The motor of a 500 kg chain hoist drives this gear, which passes its torque on through a friction clutch. If the load snags, the gear slips between the clutch's linings.
- Driving pinion: 11 teeth, module 0.7, profile shift +0.4, 2,680 rpm. Its axis is 33.25 mm from this part's axis.
- Linings: one on each side, 48 mm outside and 24.4 mm inside, pressed on with 2.1 kN.
- Slip torque: 9.4 N m.
- A bronze bush, 24.05 mm outside and 11.2 mm long, is pressed into the middle and runs on the clutch hub. Its ends have to stand 0.6 mm out on both sides, to centre the linings.
- The gear case's wall is 30.9 mm from the axis.
- Semi-fluid grease lubricates teeth and linings.
- Make 5,000 a year.

At module 0.7 the centre distance gives 2 x 33.25 / 0.7 = 95 teeth, so 84 remain for this gear. The pinion is shifted out by 0.4; I shift the gear in by as much, which keeps the standard centre distance. The tips reach 29.8 mm from the axis and clear the case by 1.1 mm.

The gear is also the clutch's middle disc. Its faces stay flat, with no lightening recess, because the linings cover them out to 48 mm. They are ground so that both linings bear evenly, at 2,100 / 1,342 = 1.6 N/mm². A width of 10 mm leaves the bush 0.6 mm proud on each side.

The teeth carry only 9.4 / 0.0294 = 320 N at slip, but they meet a fast pinion and the faces have to bear slipping. Case-hardened 16MnCr5 suits both. A plain disc with a bore has nothing to gain from forging, so it is turned from bar and hobbed.

CAD program (CadQuery, mm):

```python
"""First gear. Runs on the clutch hub, gripped between the two linings."""

import math
import cadquery as cq

STAGE_1 = (0.7, 11, 84)
SHIFT, BACKLASH = 0.4, 0.08  # in modules
FIRST_W = 10
BUSH_D = 24
EDGE = 0.4


def polar(radius, degrees):
    return radius * math.cos(math.radians(degrees)), radius * math.sin(math.radians(degrees))


def wheel(stage):
    return stage[0], stage[2], -SHIFT


def tip_diameter(module, teeth, shift):
    return module * (teeth + 2 + 2 * shift)


def root_diameter(module, teeth, shift):
    return module * (teeth - 2.5 + 2 * shift)


def toothed(module, teeth, shift, width):
    """What a hob of 20 degrees leaves, a little over the tips; one tooth stands on +x."""
    pressure, nose = math.radians(20), 0.3 * module
    pitch, tip, root = module * teeth / 2, tip_diameter(module, teeth, shift) / 2, root_diameter(module, teeth, shift) / 2
    base = pitch * math.cos(pressure)
    thick = module * (math.pi / 2 + 2 * shift * math.tan(pressure) - BACKLASH / 2)
    depth = pitch - root - nose  # of the middle of the hob's rounded corner
    side = thick / 2 + depth * math.tan(pressure) + nose / math.cos(pressure)
    flank = []
    for normal in (math.pi / 2, math.radians(50), math.radians(28)):  # the root's rounding, as that corner leaves it
        along = depth / math.tan(normal)
        u, v = -along - nose * math.cos(normal), pitch - depth - nose * math.sin(normal)
        flank.append((math.hypot(u, v), (side + along) / pitch + math.atan2(u, v)))
    form = math.hypot(base, max(pitch * math.sin(pressure) - (depth + nose * math.sin(pressure)) / math.sin(pressure), 0))
    form = max(form, flank[-1][0]) + 0.1 * module
    for radius in (form + (tip + 0.05 * module - form) * k / 4 for k in range(5)):
        at = math.acos(base / radius)
        flank.append((radius, thick / 2 / pitch + math.tan(pressure) - pressure - math.tan(at) + at))
    step = 360 / teeth

    outline = cq.Workplane("XY").moveTo(*polar(flank[-1][0], -math.degrees(flank[-1][1])))
    for k in range(teeth):
        falling = [polar(r, k * step + math.degrees(a)) for r, a in reversed(flank)]
        rising = [polar(r, (k + 1) * step - math.degrees(a)) for r, a in flank]
        outline = (
            outline.lineTo(*falling[0])
            .spline(falling[1:], includeCurrent=True)
            .threePointArc(polar(root, (k + 0.5) * step), rising[0])
            .spline(rising[1:], includeCurrent=True)
        )
    return outline.close().extrude(width)


blank = (
    cq.Workplane("XY")
    .circle(tip_diameter(*wheel(STAGE_1)) / 2)
    .circle(BUSH_D / 2)
    .extrude(FIRST_W)
    .edges("%CIRCLE")
    .chamfer(EDGE)
)

result = blank.intersect(toothed(*wheel(STAGE_1), FIRST_W))
```
